Closing this lever draws a drive tray into its server bay; opening it pushes the tray out, and it is then the handle. Take x from the pivot towards the free end, y forwards, z from mid-height: a 3 mm pin runs in a plastic knuckle between z ±10.05, and the bay's wall starts at x -6.8, with a front face at y 3.4, 3 mm wide, and slots behind y -0.6 at z 10 to 13 above and below. A button's catch holds at x 73, y 6.3; a cap begins at x 73.1, and the front surface is at y 10, z ±12.7. The bezel behind is open 20.6 mm high. A coil spring round the pin pushes the lever open: with the lever shut, its leg lies at z -6.3, reaches x 8.5 and has its front at y 2.4. Seating takes 37 N, the hand gives 20 N at most, a shock puts 100 N on one slot, and 0.55 l/s of air must pass through; 200,000 a year.

Zinc, hot-chamber die cast and painted, is chosen for the claws. With 100 N on one of them its neck bends at about 80 MPa, more than moulded PC-ABS would stand.

- **Claws:** they reach 9.1 mm from the pivot, 2.3 mm into the slots. The hand at 70 mm needs 37 x 8.6 / 70 = 4.5 N. Their flanks are undercut, so only the tips bear.
- **Heel:** 14 mm high, between the ears, it presses on the bay's front face as the lever opens.
- **Ears:** the upper hole passes the 3 mm pin; the lower is 2.5 mm, for a pin with a stepped tail.
- **Free end:** a rim on the back, 20.3 mm high, enters the bezel and levels the lever. A tongue reaches 1.4 mm under the catch.
- **Air:** two windows of 30.5 x 18.1 mm open 1,100 mm² and widen both ways from their throat, for draft.

A slide above and below forms the ears.

CAD program (CadQuery, mm):

```python
"""Lever."""

import cadquery as cq

WALL = 1.7
BEZEL_Z = 12
ROOM_Z = BEZEL_Z - WALL
FACE_Z, FACE_Y, CROWN_Y, CROWN_Z, CROWN_R = 12.7, 23.5, 3.4, 7.3, 7
SEAM_X = 25.5
PIVOT = (-47.6, 13.5)
PIN_D = 3
PIN_TAIL = 2.4
PIN_LEAD = 0.3
LEVER_BACK = 4.5
LEVER_END = SEAM_X - 0.7 - PIVOT[0]
LEVER_WALL = 2.6
EAR_R, EAR_Z, HEEL_Y = 3.9, FACE_Z - LEVER_WALL, 6.8
EAR_GAP = [(7.5, EAR_Z), (-5, EAR_Z + 0.22)]
CLAW = [(-4.8, HEEL_Y, 0.3), (-3.1, 4.4, 3), (-5.8, -1.6, 1.5), (-9.2, -0.3, 0.5), (-8.8, -2.9, 0.8), (-7.5, -EAR_R, 1),
        (EAR_R, -EAR_R, EAR_R - 0.1), (EAR_R, HEEL_Y)]
HEEL, HEEL_Z = [(-3, 5.1), (-6.3, 6.8, 0.5), (-5.8, 8, 0.5), (-1, 9)], 7
RIM_START, RIM_Z, RIM_LEAD = 5.7, ROOM_Z - 0.15, 0.35  # a rim on the lever's back enters the bezel and holds the free end level
LEVER_VENTS, LEVER_VENT_W, LEVER_VENT_H, LEVER_THROAT = (22.7, 55.2), 30.5, 18.1, 7  # 40% of the whole tray's front is open
COIL_R = 2.1
COIL_WIRE = 0.6
BUTTON = (25.7, 8)
BUTTON_Z = 6
CATCH_X, CATCH_Y, CATCH_GRIP = -0.3, 11.8, 1.4


def rounded(corners):
    points = [c[:2] for c in corners]
    shape = cq.Sketch().polygon(points + points[:1])
    for u, v, radius in (c for c in corners if len(c) == 3):
        shape = shape.vertices(cq.selectors.NearestToPointSelector((u, v, 0))).fillet(radius).reset()
    return shape


def plate(corners, half):
    """An outline in plan, extruded so far to both sides of the middle."""
    return cq.Workplane("XY", origin=(0, 0, -half)).placeSketch(rounded(corners)).extrude(2 * half)


def face_profile(back, inset=0):
    """The crowned section (y, z) of the lever, or the room that lies so far inside it."""
    top, front, fall = FACE_Z - inset, FACE_Y - PIVOT[1] - inset, 0.22 if inset else 0.1
    upper = [(back, top), (front - CROWN_Y + 0.5 * inset, top - fall, 1.2), (front, CROWN_Z - 0.3 * inset, CROWN_R - inset)]
    return rounded(upper + [(y, -z, *radius) for y, z, *radius in reversed(upper)])


def crowned(plan, inset=0):
    """That section, cut off at its ends by an outline in plan."""
    section = cq.Workplane("YZ", origin=(-10, 0, 0)).placeSketch(face_profile(LEVER_BACK, inset)).extrude(LEVER_END + 20)
    return section.intersect(plate(plan, FACE_Z))


def lever_windows():
    """The rear and the front half of the air windows, which widen both ways from their throat."""
    throat = cq.Sketch().rect(LEVER_VENT_W, LEVER_VENT_H).vertices().fillet(1).reset()
    return [
        cq.Workplane(plane, origin=(0, LEVER_THROAT, 0)).pushPoints(points).placeSketch(throat).extrude(5, taper=-1.5)
        for plane, points in (("XZ", [(x, 0) for x in LEVER_VENTS]),
                              (cq.Plane((0, LEVER_THROAT, 0), (1, 0, 0), (0, 1, 0)), [(x, 0) for x in LEVER_VENTS]))
    ]


face, (x, y) = FACE_Y - PIVOT[1], PIVOT
tongue = (BUTTON[0] + CATCH_X + CATCH_GRIP - x, BUTTON[1] + CATCH_Y - 0.05 - y)

lever = crowned([(-3.4, LEVER_BACK), (LEVER_END, LEVER_BACK), (LEVER_END - 0.15, face), (0, face), (-3.5, HEEL_Y)])

# ears with claw and heel
gap = (
    cq.Workplane("YZ", origin=(-10, 0, 0))
    .polyline(EAR_GAP + [(v, -z) for v, z in reversed(EAR_GAP)])
    .close()
    .extrude(20)
)
lever = lever.union(plate(CLAW, FACE_Z).cut(gap))

# heel between the ears
lever = lever.union(plate(HEEL, HEEL_Z))

hollow = crowned([(-1.2, LEVER_BACK), (RIM_START, LEVER_BACK), (RIM_START - 0.3, face), (1.6, face)], LEVER_WALL)
hollow = hollow.faces("<X or >X").edges().filter(lambda e: e.Center().y > LEVER_BACK + 0.1).fillet(0.5)
lever = lever.cut(hollow)

# the spring's leg bears on the rim
rim_length = LEVER_END - 0.2 - RIM_START
rim = (
    cq.Workplane("XZ", origin=(RIM_START + rim_length / 2, LEVER_BACK, 0))
    .placeSketch(cq.Sketch().rect(rim_length, 2 * RIM_Z).vertices().fillet(1).reset())
    .extrude(LEVER_BACK - COIL_R - COIL_WIRE / 2, taper=1)
    .faces("<Y")
    .edges()
    .chamfer(RIM_LEAD)
)
lever = lever.union(rim)

for window in lever_windows():
    lever = lever.cut(window)
# the long edges of the windows in the front
lever = (
    lever.edges()
    .filter(lambda e: e.Center().y > LEVER_THROAT + 1 and e.Length() > LEVER_VENT_W / 2)
    .fillet(0.5)
)

# tongue under the button's catch
lever = lever.union(plate(
    [(LEVER_END - 1, LEVER_BACK), (tongue[0] - 0.6, LEVER_BACK), (tongue[0], LEVER_BACK + 0.9), tongue, (LEVER_END - 1, tongue[1])],
    BUTTON_Z - 1.5,
))

top = cq.Workplane("XY", origin=(0, 0, FACE_Z))
lever = lever.copyWorkplane(top).hole(PIN_TAIL + 0.1)
lever = lever.copyWorkplane(top).cskHole(PIN_D + 0.1, PIN_D + 2 * PIN_LEAD, 90, FACE_Z)

result = lever
```
